Two wheel axles of a rail cart lie in line, with their inner ends 186 mm left and right of the cart's centre. This part carries the drive from one to the other. A gear coupling sits at each end. Its rigid hub goes on this part and carries it, as there is no other bearing. The hub is 50 mm long, bored 45 mm, with a keyway for a 14 x 9 mm key. Leave 8 mm between this part and each axle's end. At motor stall, with one wheel off its grip, 540 N m may pass, in either direction. Speed is below 30 rpm. The place is dusty but dry, and 30 are needed a year.

The gaps fix the length: 372 less twice 8 makes 356 mm. I take 50 mm bright C45 bar and turn only the last 50 mm at each end, to 44.98 mm for the hubs. The middle stays as bought. The 2.5 mm step that remains is the shoulder on which each hub stops, so the couplings find their place without measuring.

At 540 N m the 45 mm ends see 30 MPa of torsion. The key decides more. Its keyway is 40 mm long with round ends, so 26 mm bears, and it is 5.5 mm deep, which leaves 3.5 mm of the key's height for the hub. On those 3.5 mm the force of 540 / 0.0225 = 24 kN presses with 264 MPa, about three quarters of what C45 takes before it yields.

Both keyways are milled on the same side in one clamping. Each stops 5 mm short of the end and of the shoulder. The ends have 1 mm chamfers to start the hubs, and the shaft is blackened against rust.

CAD program (FreeCAD, mm):

```python
"""Cross shaft. Takes the drive from the left axle to the right one; the couplings' hubs stop on its shoulders."""

import FreeCAD as App
import Part
from FreeCAD import Vector

SIDES = (-1, 1)
AXLE_D = 45
AXLE_PLAY, AXLE_CHAMFER = 0.02, 1  # h7 for the couplings' hubs
COUPLING_X = 182
COUPLING_HUB_L = 50
COUPLING_GAP = 8
CROSS_D, CROSS_L = 50, 2 * COUPLING_X - COUPLING_GAP
KEY_W = 14
KEY_H = 9
KEY_SINK = 5.5
COUPLING_KEY_L = 40
KEY_FLOOR = AXLE_D / 2 - KEY_SINK
CROSS_KEY_X = (CROSS_L - COUPLING_HUB_L) / 2
JOURNAL_D = AXLE_D - AXLE_PLAY
CROSS_KEYWAYS = [(s * CROSS_KEY_X, COUPLING_KEY_L, KEY_W, KEY_FLOOR) for s in SIDES]


def keyway(middle, length, width, floor):
    r = width / 2
    x0, x1 = middle - length / 2 + r, middle + length / 2 - r
    a, b = Vector(x0, -r, floor), Vector(x1, -r, floor)
    c, d = Vector(x1, r, floor), Vector(x0, r, floor)
    slot = Part.Wire([
        Part.LineSegment(a, b).toShape(),
        Part.Arc(b, Vector(x1 + r, 0, floor), c).toShape(),
        Part.LineSegment(c, d).toShape(),
        Part.Arc(d, Vector(x0 - r, 0, floor), a).toShape(),
    ])
    return Part.Face(slot)


cylinders = []
for d, half in ((JOURNAL_D, CROSS_L / 2), (CROSS_D, CROSS_L / 2 - COUPLING_HUB_L)):
    cylinders.append(Part.makeCylinder(d / 2, 2 * half, Vector(-half, 0, 0), Vector(1, 0, 0)))
shaft = cylinders[0].fuse(cylinders[1]).removeSplitter()

rims = [e for e in shaft.Edges if abs(abs(e.CenterOfMass.x) - CROSS_L / 2) < 1e-4]
shaft = shaft.makeChamfer(AXLE_CHAMFER, rims)

for sizes in CROSS_KEYWAYS:
    shaft = shaft.cut(keyway(*sizes).extrude(Vector(0, 0, KEY_H)))

result = shaft
Part.show(result)
```
